- Locates one microplate on a turning holder, and anchors the spring loop that holds it down.
- Datum: centre of the underside; y along the plate's long side, z away from the holder.
- Microplate: 127.76 x 85.48 mm at its foot, 14.35 to 41 mm high. 0.5 to 1 mm of total play. Its wells stand 2 mm above its foot.
- Holder: 2 mm rivets at x = ±18, y = ±45, heads 0.8 mm high.
- Loop: a limp coil spring 3 mm across, under up to 3.7 N. It stays captive at the +y end and is hooked and unhooked by fingers at the -y end. It must pull downward even on the lowest plate.
- Hand force on the hooked end: up to 11 N, outward or inward.
- Rotation axis 1.25 mm below the datum; nothing may lie more than 80 mm from it.
- Washed, wiped with ethanol. 4,000 a year.

Walls, hinge and hooks can all be folded from one sheet, so the nest is 1 mm DC01 steel, laser-cut, bent, curled and coated. The 11 N hand force on two 15 mm wide catches gives about 28 MPa at their roots; 0.5 mm sheet would see four times that.

The walls stand 128.45 and 86.25 mm apart, which leaves about 0.7 mm of play. The side locators lean outward 30 degrees at the top and guide the plate in.

At one end two keepers curl through 270 degrees into knuckles of 3.6 mm bore, which hold the 3 mm coil captive. At the other, two catches curl over, and their lips dip 20 degrees so the coil cannot slip off. Above each lip a sloping nose leads the coil down and under. Both ends hold the coil's centre at 12.8 mm. On the lowest plate it crosses at about 17 mm, so it still pulls down. A 26 x 70 mm window saves 14 g.

The model, in CadQuery:

```python
"""Nest."""

import math

import cadquery as cq

NEST_L, NEST_W, NEST_T, NEST_R = 128.45, 86.25, 1, 0.5
KEEPER_W, KEEPER_PITCH, KEEPER_ROOT, LOCATOR_L = 15, 41, 58, 30
KNUCKLE_R, CATCH_R, LIP_Z = 1.8, 2.4, 14.3
NEST_WINDOW = (26, 70, 5)
RIVET_HOLE = 2.2
RIVETS = [(x, y) for x in (-18, 18) for y in (-45, 45)]  # between the wells
KEEPER_FOOT, KEEPER_H = (NEST_L / 2 - NEST_R - KEEPER_ROOT, 90, NEST_R), LIP_Z - NEST_T - NEST_R
KNUCKLE = [KEEPER_FOOT, (KEEPER_H - KNUCKLE_R, -270, KNUCKLE_R)]
CATCH = [KEEPER_FOOT, (KEEPER_H - CATCH_R, -110, CATCH_R), (1, 140, 1), (7, 0, 0)]
LOCATOR_ROOT = (KEEPER_PITCH + KEEPER_W) / 2
LOCATOR = [(NEST_W / 2 - NEST_R - LOCATOR_ROOT, 90, NEST_R), (5, -30, NEST_R), (3.5, 0, 0)]


def way(heading):
    """Unit vector along heading, in degrees."""
    a = math.radians(heading)
    return cq.Vector(math.cos(a), math.sin(a))


def strip(start, heading, rows, t):
    """Section of bent sheet: its middle line leaves start along heading, by rows of (straight, angle, inside radius)."""
    section = cq.Sketch()
    ends = []
    for side in (-t / 2, t / 2):
        along = heading
        first = at = cq.Vector(*start) + way(along + 90) * side
        for straight, angle, radius in rows:
            if straight:
                end = at + way(along) * straight
                section = section.segment(at, end)
                at = end
            if angle:
                swing = math.copysign(radius + t / 2, angle) - side  # positive to the left
                centre = at + way(along + 90) * swing
                middle = centre - way(along + angle / 2 + 90) * swing
                end = centre - way(along + angle + 90) * swing
                section = section.arc(at, middle, end)
                at = end
                along += angle
        ends.append((first, at))
    for a, b in zip(*ends):
        section = section.segment(a, b)
    return section.assemble()


window_l, window_w, window_r = NEST_WINDOW
window = (
    cq.Workplane("XY")
    .box(window_l, window_w, NEST_T, centered=(True, True, False))
    .edges("|Z")
    .fillet(window_r)
)
nest = (
    cq.Workplane("XY")
    .box(2 * LOCATOR_ROOT, 2 * KEEPER_ROOT, NEST_T, centered=(True, True, False))
    .cut(window)
    .faces(">Z")
    .workplane(origin=(0, 0, 0))
    .pushPoints(RIVETS)
    .hole(RIVET_HOLE)
)

for rows, turn in ((KNUCKLE, 0), (CATCH, 180)):
    section = strip((KEEPER_ROOT, NEST_T / 2), 0, rows, NEST_T)
    for x in (-KEEPER_PITCH / 2, KEEPER_PITCH / 2):
        keeper = cq.Workplane("YZ", origin=(x, 0, 0)).placeSketch(section).extrude(KEEPER_W / 2, both=True)
        nest = nest.union(keeper.rotate((0, 0, 0), (0, 0, 1), turn))

locator = (
    cq.Workplane("XZ")
    .placeSketch(strip((LOCATOR_ROOT, NEST_T / 2), 0, LOCATOR, NEST_T))
    .extrude(LOCATOR_L / 2, both=True)
)
for turn in (0, 180):
    nest = nest.union(locator.rotate((0, 0, 0), (0, 0, 1), turn))

result = nest
```
